Design the elbow body of a tube union for HF, hydrochloric and sulphuric acid, ammonia and ultrapure water, up to 150 °C. Two ports leave the corner's centre at 90°; all distances run from there. Each port takes a hot-flared tube with a 9.56 mm bore, whose socket is 13 mm inside and up to 12.5 mm deep. A 3/4-20 UNEF nut, 19.5 mm inside at its open end, holds the tube and must stop with that end 13.4 mm out. Its clamping cone, 30° from a plane across the port, then has its apex 44.97 mm out, and must stay 0.3 mm clear of the body, measured square to the cone.

The nut can press with 730 N, and proof pressure is 15 bar. Keep the bore above 8.5 mm. We need 30,000 a year.

The liquid rules out metal, and the quantity suits a mould, so this is injection-moulded PFA with no machining on wetted faces.

Two straight cores form the bores and meet at the corner. The bore is 9.5 mm there and 10.2 mm at the tips, from 0.5° of draft. A rounded heel lets the flow sweep the corner.

Each nose is 13.1 mm across near its tip, to grip the 13 mm socket, and 14.5 mm long, so the tube's end stays at least 1 mm off the shoulder. Its seat lies at 30°, parallel to the nut's cone, with its apex 0.35 mm further in, which gives the 0.3 mm gap.

A 22 mm collar stops the nut at 13.4 mm. The ring of contact is 81 mm², so 730 N gives 9 MPa. A web joins the collars across the inside corner, hollowed to 4 mm so that it doesn't sink. The gate has its own pad behind one collar, away from the seats.

CAD program (build123d, mm):

```python
"""Body."""

from math import radians, tan
from build123d import *

THREAD_D = 19.05
THREAD_CHAMFER = 0.9  # reaches below the roots
LEGS = (Plane.XY, Plane.ZY)  # up and to the left
LEG_D = 16
BORE_D = 9.5  # at the corner, its narrowest: full bore for 1/2 x 3/8 in tube
NECK_TO = 10.8
COLLAR_D = 22
COLLAR_FROM, COLLAR_TO = 12.4, 13.4
SHOULDER_AT = 27
NOSE_D = 13.1  # takes the 1/2 in flare, 13 inside, by hand
NOSE_ROOT_R = 0.8
TIP_AT = 41.5
TIP_LAND = 0.3
SEAT_ANGLE = 30  # from the tip's face; steeper, it would wedge the nose shut
SEAT_ROUND = 0.6
WEB_W = 7
WEB_WAIST = 4  # thicker, the corner would sink
WEB_HOLLOW_R = 2.4
WEB_FROM, WEB_TO = 9, 17  # along the mitre
GATE_PAD_W, GATE_PAD_T = 5, 3
SLIDE_DRAFT = 0.5  # of bores and noses
SLIDE_TAPER = tan(radians(SLIDE_DRAFT))
SEAT_SLOPE = tan(radians(SEAT_ANGLE))
TIP_R = BORE_D / 2 + TIP_AT * SLIDE_TAPER + TIP_LAND
SEAT_APEX = TIP_AT + TIP_R * SEAT_SLOPE

seat_from = SEAT_APEX - NOSE_D / 2 * SEAT_SLOPE
nose_root = (NOSE_D / 2 + (seat_from - SHOULDER_AT) * SLIDE_TAPER, SHOULDER_AT)
nose_end = (NOSE_D / 2, seat_from)
with BuildPart() as body:
    # Web in the inside corner, from collar to collar, hollowed on both sides
    with BuildSketch(Plane((0, 0, 0), x_dir=(0, 1, 0), z_dir=(-1, 0, 1)).offset(WEB_FROM)):
        Rectangle(WEB_W, WEB_W)
        with PolarLocations(WEB_WAIST / 2 + WEB_HOLLOW_R, 2):
            Circle(WEB_HOLLOW_R, mode=Mode.SUBTRACT)
    extrude(amount=WEB_TO - WEB_FROM)
    for leg in LEGS:
        split(bisect_by=leg.offset(COLLAR_TO), keep=Keep.BOTTOM)

    # Each leg: neck, stop collar, threaded boss, shoulder and nose with its conical seat
    for leg in LEGS:
        with BuildSketch(leg * Plane.XZ.location) as outline:
            Polygon(
                (0, 0),
                (LEG_D / 2, 0),
                (LEG_D / 2, NECK_TO),
                (COLLAR_D / 2, COLLAR_FROM),
                (COLLAR_D / 2, COLLAR_TO),
                (THREAD_D / 2, COLLAR_TO),
                (THREAD_D / 2, SHOULDER_AT - THREAD_CHAMFER),
                (THREAD_D / 2 - THREAD_CHAMFER, SHOULDER_AT),
                nose_root,
                nose_end,
                (TIP_R, TIP_AT),
                (0, TIP_AT),
                align=None,
            )
            fillet(outline.vertices().sort_by_distance(nose_root)[0], NOSE_ROOT_R)
            fillet(outline.vertices().sort_by_distance(nose_end)[0], SEAT_ROUND)
        revolve(axis=Axis(leg.location))

    # Pad behind one collar, where the gate is cut off
    with Locations((COLLAR_D / 2, 0, COLLAR_TO)):
        Box(COLLAR_D / 2, GATE_PAD_W, GATE_PAD_T, align=(Align.MAX, Align.CENTER, Align.MAX))

    # Heel, round inside too, so that the flow sweeps it
    with BuildSketch():
        Circle(LEG_D / 2)
        Circle(BORE_D / 2, mode=Mode.SUBTRACT)
        split(bisect_by=Plane.YZ)
    revolve(axis=Axis.Y, revolution_arc=90)

    # Two bores run into the heel without a step and keep their moulded skin
    for leg in LEGS:
        with BuildSketch(leg):
            Circle(BORE_D / 2)
        extrude(amount=TIP_AT, taper=-SLIDE_DRAFT, mode=Mode.SUBTRACT)

result = body.part
```
